The uppermost, sliding stage of a work light's telescopic mast. 20,000 a year, used outdoors.

- It slides in a tube 478 mm long. A clamping ring for a 20 mm tube grips it there, under a collar whose top stands 20 mm above that tube's end.
- Fully down, its foot rests 25 mm above that tube's foot. At least 85 mm must then stay free between the collar and its own top, for a hand.
- Fully up, 70 mm of it stays inside that tube.
- Two guide shells at its foot hold on by 7.8 mm round pegs, on opposite sides, 10 mm above the end.
- A steel plug, made to suit the bore, is pressed 20 mm into the top and carries the lamp, whose pivot is 132 mm higher.
- Loads at the pivot: 115 N down and 49 N sideways.

The length follows from the lowest position: 478 - 25 + 20 = 473 mm reaches the collar's top, and 94 mm more for a hand makes 567 mm. Fully up, 567 - 70 - 20 = 477 mm stands above the collar.

Bending is worst at the collar: 49 N x (477 + 132) mm = 30 N·m. A 20 mm tube with a 1 mm wall has a section modulus of 270 mm³, so the stress is 110 MPa. Mild steel S235 takes that twice over, and the tube weighs only 0.27 kg.

Two 8 mm holes, drilled through in one pass 10 mm above the foot, take the pegs with 0.1 mm all round, less the coat. They lie at the foot, where the bending has died out.

The tube is sawn from stock, drilled, then powder coated against rain.

CAD program (CadQuery, mm):

```python
"""Top tube."""

import cadquery as cq

TUBE_WALL = 1
TOP_D = 20
TOP_L = 567
PEG_Z, PEG_D = 10, 8  # guide shells, pegged to the foot of each sliding tube


def tube(d, length, hole=0, *heights):
    part = cq.Workplane("XY").circle(d / 2).circle(d / 2 - TUBE_WALL).extrude(length)
    for z in heights:
        part = part.cut(
            cq.Workplane("XZ").center(0, z).circle(hole / 2).extrude(d, both=True)
        )
    return part


result = tube(TOP_D, TOP_L, PEG_D, PEG_Z)
```
